The slides of a milling machine run on dovetails, each with an iron gib. Turned by hand, this part presses on a gib and locks its slide. Distances are along its axis, from the gib's back.
- The gib's back leans 35 degrees from square to the axis.
- The slide has an M10 thread from 4 to 29 mm. Its side face lies 29 to 36 mm out, depending on the slide.
- Three of the five are turned by a bar 8 mm thick and 60 mm long, pressed in crosswise at its middle; two by a handle with an 8 mm shank. Either gives 6 N m at most.
- Bar and handle must swing all round. On the table's locks, passing stops reach 54 mm out.
- Cutting oil and chips get everywhere.
- One machine takes five: 1,500 a year.

Hand torque sets the load: 6 N m / (0.2 x 10 mm) = 3 kN of clamping force. On the thread's core of 52 mm² that is 58 MPa, so free-cutting steel is strong enough, and it turns quickly from bar. Blackening keeps rust off.

The tip is a cone whose side leans 35 degrees from square, like the gib's back. It therefore touches along a line; a flat end would meet the sloping iron with its edge only and dent it. The tip is blunted to 3 mm.

The head begins 38 mm from the gib. That is at least 2 mm beyond every slide's face, so the tip always seats before the shoulder does, and one length serves all five places.

The cross hole for bar or handle lies at 62 mm. The bar's near side is then at 58 mm and clears the passing stops by 4 mm. A head 16 mm thick leaves 4 mm of steel on each side of the 8 mm hole.

CAD program (CadQuery, mm):

```python
"""Lock screw. M10, with a point that lies along the gib's back; the point's apex is the origin."""

import math
import cadquery as cq

FLANK = math.tan(math.radians(35))
LOCK_HEAD = (16, 38, 70)  # diameter, shoulder and top
LOCK_EYE = (0, 0, LOCK_HEAD[2] - 8)

diameter, shoulder, top = LOCK_HEAD

screw = (
    cq.Workplane("XZ")
    .polyline(
        [
            (0, 1.5 * FLANK),
            (1.5, 1.5 * FLANK),
            (5, 5 * FLANK),
            (5, shoulder),
            (diameter / 2, shoulder),
            (diameter / 2, top - 1),
            (diameter / 2 - 1, top),
            (0, top),
        ]
    )
    .close()
    .revolve(360, (0, 0, 0), (0, 1, 0))
)

eye = cq.Workplane("YZ", origin=LOCK_EYE).circle(8 / 2).extrude(diameter, both=True)

result = screw.cut(eye)
```
